Each of the 24 slots in a hoist motor's stator needs insulation between the copper and the earthed iron. Measured from the motor axis, a slot begins at 37.2 mm radius, where it is 5.4 mm wide with inner corners rounded to 0.3 mm, and widens to a round bottom of 3.9 mm radius that ends at 50.5 mm; the iron is 85 mm long. A strip of 4.6 x 0.8 mm closes the slot from 37.2 to 38 mm radius, with the copper behind it. At both ends the coils run straight on for 3.5 mm before they bend. The motor works on 230 V with 450 V capacitors, and its windings may reach 130 °C; at 30,000 motors, that makes 720,000 liners a year.

Copper with thin enamel, drawn into a slot between stamped edges, would sooner or later touch the iron. The liner is therefore a trough of 0.25 mm polyester film that follows the slot's sides and round bottom. Film this thin takes about 30 × 0.25 = 7.5 mm² of the slot's 86, so most of the room stays for copper. Polyester bears the 130 °C.

The trough is open toward the bore, where the wires come in. Its edges begin at 37.6 mm radius: that clears the slot's rounded corners, and overlaps the flanks of the closing strip by 0.4 mm, so no copper lies bare beside the strip.

It is 91 mm long and stands out 3 mm at each end. This keeps the wires off the iron's sharp end edges, and stops short of where the coils bend at 3.5 mm.

The blanks are cut across a film strip on a steel-rule die and folded hot over a former of the slot's shape, so that they keep it.

CAD program (CadQuery, mm):

```python
"""Slot liner. Film trough between winding and iron, standing out at both ends; origin on the motor axis"""

from math import cos, pi, radians, sin, tan
import cadquery as cq

STATOR_LENGTH = 85
STATOR_SLOTS = 24
SLOT_R = (37.2, 50.5)
STATOR_TOOTH = 4.4
LINER = 0.25
LINER_TIP_R = 37.6
LINER_CUFF = 3


def polar(radius, angle):
    return radius * cos(radians(angle)), radius * sin(radians(angle))


def slot_side(x, inset=0):
    """Half the width of a stator slot, between teeth of even width."""
    half_pitch = pi / STATOR_SLOTS
    return x * tan(half_pitch) - (STATOR_TOOTH / 2 + inset) / cos(half_pitch)


def slot_round():
    """Centre and radius of a slot's round bottom."""
    centre = (SLOT_R[1] + STATOR_TOOTH / 2) / (1 + sin(pi / STATOR_SLOTS))
    return centre, SLOT_R[1] - centre


def stator_slot(near, inset=0):
    centre, radius = slot_round()
    x, y = polar(radius - inset, 90 + 180 / STATOR_SLOTS)
    return (
        cq.Workplane("XY", origin=(0, 0, -LINER_CUFF))
        .moveTo(centre + x, -y)
        .threePointArc((centre + radius - inset, 0), (centre + x, y))
        .lineTo(near, slot_side(near, inset))
        .lineTo(near, -slot_side(near, inset))
        .close()
    )


length = STATOR_LENGTH + 2 * LINER_CUFF
liner = stator_slot(LINER_TIP_R).extrude(length).cut(stator_slot(SLOT_R[0], LINER).extrude(length))

result = liner
```
